Tiles are pushed along this guide on a bench saw's table, to cut strips parallel within 1 mm over 300 mm. The user slides it sideways, locks it by hand at both ends, and can take it off.

Heights count from the table top. The table's edges are turned down 17 mm, and their outer faces are 360 mm apart. Behind each edge sits a loose clamp plate, 3 mm thick and 36 mm wide, with an M6 thread at -23 and its lower end at -34.2; it must not turn or drop when slack. M6 thumb screws with 18 mm washers come from outside. A switch box on the front stands 173.9 mm from the table's middle, up to -34.5, and its bezel reaches 180.9 mm, up to -44; the guide must slide past both. Allow a 30 N sideways push, in spray. Quantity: 20,000 a year.

One stamping in 1.5 mm DC01 makes bar and both brackets, so no joint can shift between them. It is blanked, folded and zinc plated.

The bar is a channel, 25 mm wide and 12.5 mm high, open downwards. Sideways its second moment is about 6,500 mm⁴, so 30 N in the middle of 360 mm bends it by only 0.02 mm. Any error will come from how it is set.

Its ends turn down outside the table's edges with 0.3 mm of play each, enough to slide. Each bracket widens from 25 to 50 mm at the lower rim of the edge, so that clamping pulls it square. A 1 mm bead stiffens the narrow neck.

At the foot, a 30 mm tongue turns inwards 0.3 mm below the clamp plate and keeps it upright and in place when the screw is slack. The tongue stops 174.5 mm from the middle, just clear of the switch box, and its underside at -36 stays above the bezel.

The part in FreeCAD (millimetres):

```python
"""Fence. One stamping: a channel whose ends turn down over the table's edges; their tongues keep the clamp plates upright."""

import FreeCAD as App
import Part
from FreeCAD import Vector

CLEAR = {4: 4.5, 5: 5.5, 6: 6.6}  # ISO 273 clearance holes
TABLE_X = 180
FENCE_T = 1.5
FENCE_W = 25
FENCE_H = 12.5
FENCE_PLAY = 0.3
FENCE_X = TABLE_X + FENCE_PLAY + FENCE_T
TAB_W, TAB_NECK_Z, TAB_SHOULDER_Z, TAB_END_Z = 50, -3, -15, -32.5
BEAD_Z, BEAD_L, BEAD_W, BEAD_H = -7.5, 9, 4, 1
TONGUE_W, TONGUE_L, TONGUE_Z = 30, 7.3, -36
CLAMP_Z = -23

X, Y = Vector(1, 0, 0), Vector(0, 1, 0)


def box(length, width, height, z):
    """A box centred on the Z axis, standing on z."""
    return Part.makeBox(length, width, height, Vector(-length / 2, -width / 2, z))


def edges_along(shape, axis):
    """The edges of a prismatic shape that run parallel to axis."""
    return [e for e in shape.Edges if abs(e.tangentAt(e.FirstParameter).dot(axis)) > 0.99]


def face(points):
    return Part.Face(Part.makePolygon(points + points[:1]))


def emboss(x, length, width, height):
    """A pair of beads with flanks of 45 degrees and round ends, standing outward on the planes at +-x."""
    run, r = (length - width) / 2, width / 2
    z = BEAD_Z - run
    bead = face([
        Vector(x, -r - height, z), Vector(x + height, -r, z), Vector(x + height, r, z), Vector(x, r + height, z),
    ]).extrude(Vector(0, 0, 2 * run))
    z = BEAD_Z + run
    end = face([
        Vector(x, 0, z), Vector(x + height, 0, z), Vector(x + height, r, z), Vector(x, r + height, z),
    ]).revolve(Vector(x, 0, z), X, 180)
    bead = bead.multiFuse([end, end.rotated(Vector(x, 0, BEAD_Z), X, 180)]).removeSplitter()
    return bead.fuse(bead.mirror(Vector(0, 0, 0), X))


top, neck = FENCE_H, FENCE_W / 2 - 2 * FENCE_T

# Sheet folded down at the ends and in again at the tongues
tip = FENCE_X - TONGUE_L
height = top - TONGUE_Z
inside = box(2 * (FENCE_X - FENCE_T), TAB_W, height - 2 * FENCE_T, TONGUE_Z + FENCE_T)
inside = inside.makeFillet(FENCE_T, edges_along(inside, Y))
fence = box(2 * FENCE_X, TAB_W, height, TONGUE_Z)
fence = fence.makeFillet(2 * FENCE_T, edges_along(fence, Y))
fence = fence.cut(inside).cut(box(2 * tip, TAB_W, 2 * FENCE_T, TONGUE_Z - FENCE_T))

# Outline of the tabs, seen along the fence
half = [
    (TONGUE_W / 2, TONGUE_Z), (TONGUE_W / 2, TAB_END_Z), (TAB_W / 2, TAB_END_Z),
    (TAB_W / 2, TAB_SHOULDER_Z), (FENCE_W / 2, TAB_NECK_Z), (FENCE_W / 2, top - 4), (neck, top - 4), (neck, top),
]
outline = half + [(-y, z) for y, z in reversed(half)]
tab = face([Vector(-FENCE_X, y, z) for y, z in outline]).extrude(Vector(2 * FENCE_X, 0, 0))
tab = tab.makeFillet(1.5, [
    e for e in edges_along(tab, X)
    if e.CenterOfMass.z < 0 and abs(abs(e.CenterOfMass.y) - TONGUE_W / 2) > 0.1
])
clamp_holes = Part.makeCylinder(CLEAR[6] / 2, 2 * FENCE_X, Vector(-FENCE_X, 0, CLAMP_Z), X)
fence = fence.common(tab).cut(clamp_holes)

# Channel between the ends
channel_l = 2 * (FENCE_X - 2 * FENCE_T - 1)
groove = box(channel_l, FENCE_W - 2 * FENCE_T, top - FENCE_T, 0)
groove = groove.makeFillet(FENCE_T, [e for e in edges_along(groove, X) if e.CenterOfMass.z > 1])
channel = box(channel_l, FENCE_W, top, 0)
channel = channel.makeFillet(2 * FENCE_T, [e for e in edges_along(channel, X) if e.CenterOfMass.z > 1])
fence = fence.fuse(channel.cut(groove)).removeSplitter()

# Beads, raised outside and hollow inside
fence = fence.fuse(emboss(FENCE_X, BEAD_L, BEAD_W, BEAD_H))
fence = fence.cut(emboss(FENCE_X - FENCE_T, BEAD_L, BEAD_W, BEAD_H))

result = fence.removeSplitter()
Part.show(result)
```
